- Winds a finger's tendon on a servo in a robot hand's forearm, while tendons from other servos pass underneath.
- Datum: the face of the servo's horn, z = 0, and its axis.
- Horn: 16 mm across, its face 3 mm above the servo's case, with four holes for M2 thread-forming screws on a 12 mm circle. Screws may enter it by 3 mm.
- The 0.4 mm tendon leaves at z = 8. Stroke 26 mm, within 200 degrees of turn. One spare turn stays on, and the tendon's end must be held.
- The servo is limited to 0.72 N m. The tendon's pull may not exceed 90 N.
- Passing tendons: centre lines between z = 2.3 and 5.2, no nearer than 5.1 mm to the axis. Nothing that turns may touch them.
- Neighbouring spools, 20 mm across, stand 25 mm away between axes.
- It comes off for service with a small screwdriver, from above.
- 20 a year.

The pull limit asks for a winding radius of at least 0.72/90 = 8 mm. A 16 mm drum winds at 8.2 mm, which gives 88 N and takes the 26 mm stroke in 182 degrees.

The passing tendons leave room for a slim neck only. It is 8.5 mm across and free from z = 1.5 to 6.3, with filleted ends. The nearest tendon clears it by about 0.65 mm. Above it the drum lies between 20 mm flanges, its groove centred near z = 8.

Long screws on the 12 mm circle would cross the passing tendons' room, so four short countersunk ones, 2 x 4 mm, sit flush in a 1.5 mm foot and enter the horn by 2.5 mm. The driver reaches them through four 3.4 mm lobes beside the neck. Their heads must be of the small kind, 3 mm across; a common M2 head of 3.8 mm doesn't go down. Elsewhere the driver could strike a passing tendon, so only the two screws that stand in line with the tendons' run are turned, and a quarter turn of the spool brings the other two there. The passing tendons also lie over the 20 mm foot: before the spool is lifted off or put on, they must be let out by some 3 mm, with the hand open, and drawn aside round the foot's edge. The lobes also open into the drum's groove and let the tendon up to two anchor screws in the top recess. It crosses one lobe, above the foot's screw there, so it must be taken off its anchors before that screw is turned, and is fastened again only when all four are in. A short skirt centres the spool on the horn.

Such undercuts suit powder printing in PA12; only the anchor pilots are drilled. The foot is most stressed at its countersinks and should be tested at full pull.

The part in FreeCAD (millimetres):

```python
"""Mid spool."""

import math
import FreeCAD as App
import Part
from FreeCAD import Vector

ANCHOR_PILOT = 1.2
HORN_D = 16
HORN_CIRCLE = 12
SPOOL_D, SPOOL_H, RECESS, RECESS_SQUARE, LOBE_D = 20, 13.5, 4.2, 9.4, 3.4
LANES = {"Spool": 2.8, "Low spool": 5.7, "Mid spool": 8, "High spool": 9.5}   # height over the horn at which a tendon leaves its drum
SPOOL_SKIRT, SPOOL_FOOT, SPOOL_NECK, SPOOL_NECK_R = 1, 1.5, 8.5, 1   # SPOOL_NECK_R: the fillet at each end of the neck
DRUM_D, DRUM_Z, DRUM_FLARE, DRUM_FLANGE = 16, (-0.4, 1), 0.5, 0.8    # DRUM_Z: its edges, from the lane; DRUM_FLANGE: the rim between drum and neck
PORT_W, PORT_R = 2.6, 0.4             # each lobe opens into the drum's groove; the edges are rounded for the tendon
SPOOL_SCREW_HOLE = 2.2
SPOOL_ANCHORS = [(-2.6, 1.1), (1.1, -2.6)]   # two screws in the recess hold the tendon's end; they stand clear of the lobes, over the neck


def polar(shape):
    """Four copies of a shape, evenly around the Z axis."""
    return [shape.rotated(Vector(0, 0, 0), Vector(0, 0, 1), angle) for angle in (0, 90, 180, 270)]


def upright_edges(shape):
    return [e for e in shape.Edges if e.BoundBox.ZLength > 1]


def spool(lane):
    floor, (low, high) = SPOOL_H - RECESS, (lane + z for z in DRUM_Z)
    r, drum, pilot, neck = SPOOL_D / 2, DRUM_D / 2, HORN_D / 2 + 0.15, SPOOL_NECK / 2

    square = Part.makeBox(RECESS_SQUARE, RECESS_SQUARE, RECESS, Vector(-RECESS_SQUARE / 2, -RECESS_SQUARE / 2, floor))
    square = square.rotated(Vector(0, 0, 0), Vector(0, 0, 1), 45)
    lobe = Part.makeCylinder(LOBE_D / 2, RECESS, Vector(HORN_CIRCLE / 2, 0, floor))
    recess = square.fuse(polar(lobe)).removeSplitter()
    recess = recess.makeFillet(2, [e for e in upright_edges(recess)
                                   if min(abs(e.CenterOfMass.x), abs(e.CenterOfMass.y)) > 0.5])

    core = Part.makeCylinder(drum, high - low, Vector(0, 0, low))
    port = Part.makeBox(DRUM_D - HORN_CIRCLE, PORT_W, high - low, Vector(HORN_CIRCLE / 2, -PORT_W / 2, low))
    core = core.cut(polar(port))
    core = core.makeFillet(PORT_R, [e for e in upright_edges(core)
                                    if math.hypot(e.CenterOfMass.x, e.CenterOfMass.y) > drum - 0.1])

    # half section, from the top of the neck around to its foot
    neck_top = low - DRUM_FLARE - DRUM_FLANGE
    bend = neck + SPOOL_NECK_R
    mid = SPOOL_NECK_R * (1 - math.sqrt(0.5))
    points = [(bend, neck_top), (r, neck_top), (r, low - DRUM_FLARE), (drum, low), (neck, low), (neck, high), (drum, high),
              (r, high + DRUM_FLARE), (r, SPOOL_H - 0.5), (r - 0.5, SPOOL_H), (0, SPOOL_H),
              (0, 0), (pilot, 0), (pilot, 0.3 - SPOOL_SKIRT), (pilot + 0.3, -SPOOL_SKIRT), (r - 0.6, -SPOOL_SKIRT),
              (r, 0.6 - SPOOL_SKIRT), (r, SPOOL_FOOT), (bend, SPOOL_FOOT)]
    outline = Part.makePolygon([Vector(x, 0, z) for x, z in points])
    foot_arc = Part.Arc(Vector(bend, 0, SPOOL_FOOT), Vector(neck + mid, 0, SPOOL_FOOT + mid),
                        Vector(neck, 0, SPOOL_FOOT + SPOOL_NECK_R))
    neck_line = Part.LineSegment(Vector(neck, 0, SPOOL_FOOT + SPOOL_NECK_R), Vector(neck, 0, neck_top - SPOOL_NECK_R))
    top_arc = Part.Arc(Vector(neck, 0, neck_top - SPOOL_NECK_R), Vector(neck + mid, 0, neck_top - mid),
                       Vector(bend, 0, neck_top))
    side = Part.Face(Part.Wire(outline.Edges + [foot_arc.toShape(), neck_line.toShape(), top_arc.toShape()]))

    p = side.revolve(Vector(0, 0, 0), Vector(0, 0, 1), 360)
    p = p.fuse(core).removeSplitter()
    p = p.cut(recess)

    lobe_hole = Part.makeCylinder(LOBE_D / 2, floor - SPOOL_FOOT, Vector(HORN_CIRCLE / 2, 0, SPOOL_FOOT))
    p = p.cut(polar(lobe_hole))
    p = p.cut([Part.makeCylinder(ANCHOR_PILOT / 2, SPOOL_H + SPOOL_SKIRT, Vector(x, y, -SPOOL_SKIRT))
               for x, y in SPOOL_ANCHORS])

    screw_hole = Part.makeCylinder(SPOOL_SCREW_HOLE / 2, SPOOL_FOOT + SPOOL_SKIRT, Vector(HORN_CIRCLE / 2, 0, -SPOOL_SKIRT))
    countersink = Part.makeCone(0, LOBE_D / 2, LOBE_D / 2, Vector(HORN_CIRCLE / 2, 0, SPOOL_FOOT - LOBE_D / 2))
    p = p.cut(polar(screw_hole.fuse(countersink)))
    return p.removeSplitter()


def make_mid_spool():
    return spool(LANES["Mid spool"])


result = make_mid_spool()
Part.show(result)
```
